On the sloping front of a rover's white nylon cover, a flat facet about 15° off vertical, a bought radio antenna has to stand square to the surface without any hole through the cover. The antenna weighs 70 g, is 11 mm thick, 94 mm long and stands 92 mm out; its foot is 28 mm wide for the first 2 mm and tapers to the 11 mm body, where the corner at 10 mm height is filled by an 8 mm radius that ends at 13.5 mm, alike along its whole length. Outdoors it meets rain, shaking and the odd twig, the flat area offers 100 x 130 mm, and three holders are wanted a year.

With no holes allowed, the holder is bonded on. Its base is 76 × 90 mm and 2 mm thick, which gives the adhesive 68 cm² against the lever of an antenna that stands out 92 mm.

The foot's flare does the holding. Two cheeks follow its outline with 0.2 mm clearance and close in above it to 11.4 mm, so the 28 mm foot cannot pull out. The channel is open at both ends: the antenna slides in lengthways, and a little adhesive stops it from sliding back.

The cheeks are 2.8 mm thick beside the antenna's body and 88 mm long. They rise to 18 mm, 4.5 mm above the end of the flare's radius, and so steady the flat body as well as the foot.

The undercut channel suits powder printing, which needs no supports inside it. PA12 matches the cover in colour and in how it moves with heat. A chamfer softens the cheeks' top edges.

CAD program (CadQuery, mm):

```python
"""Antenna holder."""

import cadquery as cq

ANTENNA = (11, 94, 92)
ANTENNA_FOOT = (28, 2, 10)
HOLDER, CHEEK_H, CHEEK_T = (76, 90, 2), 18, 3


def antenna_profile(grow, height, length):
    """Across the antenna and its flared foot, which stands on z = 0."""
    (wide, rim, high), thick = ANTENNA_FOOT, ANTENNA[0]
    half = [(wide / 2 + grow, 0), (wide / 2 + grow, rim + grow / 2), (thick / 2 + grow, high + grow / 2), (thick / 2 + grow, height)]
    return (
        cq.Workplane("XZ", origin=(0, length / 2, 0))
        .polyline(half + [(-x, z) for x, z in half[::-1]])
        .close()
        .extrude(length)
        .edges("|Y")
        .filter(lambda e: rim + grow < e.Center().z < high + grow)
        .fillet(8 - grow)
    )


holder = (
    cq.Workplane("XY")
    .rect(*HOLDER[:2])
    .extrude(-HOLDER[2])
    .edges("|Z")
    .fillet(3)
    .union(antenna_profile(CHEEK_T, CHEEK_H, HOLDER[1] - 2))
    .cut(antenna_profile(0.2, CHEEK_H, 2 * HOLDER[1]))
    .edges("|Y and >Z")
    .chamfer(0.8)
)

result = holder
```
